All services of a benchtop vacuum instrument enter through this panel, which fills an opening 482 mm wide and 109 high; 200 a year. Positions, seen from inside, run across and up from the middle of the opening's lower edge. The frame has M3 nuts at ±60 and ±180, 5.5 and 101.5 up. The panel carries an argon union M8 at (-207, 95), water unions M10 at (-76, 32) and (-46, 32), an exhaust union M14 at (-175, 72), a fuse holder M12 at (85, 40), an M4 earth stud at (185, 78) and a solenoid valve on M3 screws at (-20, 75) and (-6, 75). A snap-in switch needs 22 x 19.2 at (135, 40), in sheet of 1.5 mm. The mains inlet needs 27.5 x 32 at (185, 40), with M3 screws 20 mm to either side. Cables are tied to two M3 steel studs, welded inside at (54, 52) and (134, 66). Warm air must get out. The tumbler takes 300 mm.

Weld studs call for steel, and the switch's catches for 1.5 mm, so this is a flat sheet of DC01, laser cut. Every opening comes from the same cut, which suits a panel with so many different holes and no press tools.

The outline stays 0.4 mm inside the opening on each side. The round holes are 0.3 mm over the unions' and fuse holder's threads. M3 screws get 3.4 mm holes and the earth stud 4.5.

Twelve upright slots of 44 x 4 mm fill the free field between the exhaust union and the solenoid valve, above the water unions. They give about 2,070 mm2 for the air.

The panel is too long for the tumbler, so its edges are brushed to a 0.3 mm break. It is powder coated with its studs; these and the seats of earth stud and water unions are masked, to keep the metal contact.

CAD program (FreeCAD, mm):

```python
"""Rear panel. Its inner face lies on z = 0. Seen from inside, x runs across from the opening's middle and y runs up; the opening's lower edge lies at y = 200.
It carries all services, and stays in place."""

import FreeCAD as App
import Part
from FreeCAD import Vector

WIDTH = 520
BODY_H = 308
FOOT_H = 20
PAN = 19
SHEET = 1.5
EDGE_BREAK = 0.3  # on the outline and the vent slots
DECK_Z = FOOT_H + BODY_H
DECK_LIP = DECK_Z - PAN
OPENING = WIDTH / 2 - PAN  # half of the 19 inch opening
PANEL_GAP = 0.4
EDGE_LINE, MID_LINE = 7.5, 5.5  # panel screws from the opening's upper edge, and from its lower edge
GAS_UNION = (-207, 295)
REAR_SCREWS_Y, REAR_SEAM = (-180, -60, 60, 180), 200
REAR_PANEL_SCREWS = [(y, z) for y in REAR_SCREWS_Y for z in (REAR_SEAM + MID_LINE, DECK_LIP - EDGE_LINE)]
WATER_UNIONS, EXHAUST_UNION, MAINS_INLET = [(-76, 232), (-46, 232)], (-175, 272), (185, 240)
SOLENOID = (-13, 275)
SOLENOID_SCREWS = [(-7, 0), (7, 0)]
INLET_SCREWS = [(-20, 0), (20, 0)]
INLET_CUT = (27.5, 32)
PANEL_STUD = (185, 278)
MAINS_SWITCH = (135, 240)
ROCKER_CUT = (22, 19.2)
FUSE_HOLDER = (85, 240)
VENT_SLOT, VENT_PITCH, VENT_COUNT = (44, 4), 9, 12
PANEL_VENTS = [(-106, 270)]
GLAND_THREAD = 12
CLEAR = {3: 3.4, 4: 4.5, 5: 5.5, 6: 6.6}


def shifted(points, by):
    return [(u + by[0], v + by[1]) for u, v in points]


def oblong(u, v, radius=0):
    """A rectangle from u[0] to u[1] and from v[0] to v[1], as thick as the sheet."""
    block = Part.makeBox(u[1] - u[0], v[1] - v[0], SHEET, Vector(u[0], v[0], -SHEET))
    if radius:
        block = block.makeFillet(radius, [e for e in block.Edges if abs(e.Length - SHEET) < 1e-6])
    return block


def about(size, middle=0):
    return middle - size / 2, middle + size / 2


def holes(places, diameter):
    """Cutters for holes right through the sheet."""
    return [Part.makeCylinder(diameter / 2, SHEET, Vector(u, v, -SHEET)) for u, v in places]


def panel(span, heights, screws, edge, vented):
    """A flat panel, its inner face on z = 0."""
    body = oblong((span[0] + PANEL_GAP, span[1] - PANEL_GAP), (heights[0] + PANEL_GAP, heights[1] - PANEL_GAP), 1)
    body = body.cut(vents(vented))
    rims = [e for e in body.Edges if abs(e.Vertexes[0].Z - e.Vertexes[-1].Z) < 1e-6]
    body = body.makeChamfer(edge, rims)
    return body.cut(holes(screws, CLEAR[3]))


def vents(places):
    length, width = VENT_SLOT
    r = width / 2
    h = length / 2 - r
    slots = []
    for u, v in places:
        for i in range(VENT_COUNT):
            x = u + (i - (VENT_COUNT - 1) / 2) * VENT_PITCH
            a, b = Vector(x - r, v - h, -SHEET), Vector(x + r, v - h, -SHEET)
            c, d = Vector(x + r, v + h, -SHEET), Vector(x - r, v + h, -SHEET)
            outline = Part.Wire([
                Part.Arc(a, Vector(x, v - h - r, -SHEET), b).toShape(),
                Part.makeLine(b, c),
                Part.Arc(c, Vector(x, v + h + r, -SHEET), d).toShape(),
                Part.makeLine(d, a),
            ])
            slots.append(Part.Face(outline).extrude(Vector(0, 0, SHEET)))
    return slots


part = panel(about(2 * OPENING), (REAR_SEAM, DECK_LIP), REAR_PANEL_SCREWS, EDGE_BREAK, PANEL_VENTS)

cuts = holes([GAS_UNION], 8.3)
cuts += holes(WATER_UNIONS, 10.3)
cuts += holes([EXHAUST_UNION], 14.3)
cuts += holes([FUSE_HOLDER], GLAND_THREAD + 0.3)
cuts += holes([PANEL_STUD], CLEAR[4])
cuts += holes(shifted(SOLENOID_SCREWS, SOLENOID) + shifted(INLET_SCREWS, MAINS_INLET), CLEAR[3])
cuts.append(oblong(about(INLET_CUT[0], MAINS_INLET[0]), about(INLET_CUT[1], MAINS_INLET[1]), 2))
cuts.append(oblong(about(ROCKER_CUT[0], MAINS_SWITCH[0]), about(ROCKER_CUT[1], MAINS_SWITCH[1])))

result = part.cut(cuts)
Part.show(result)
```
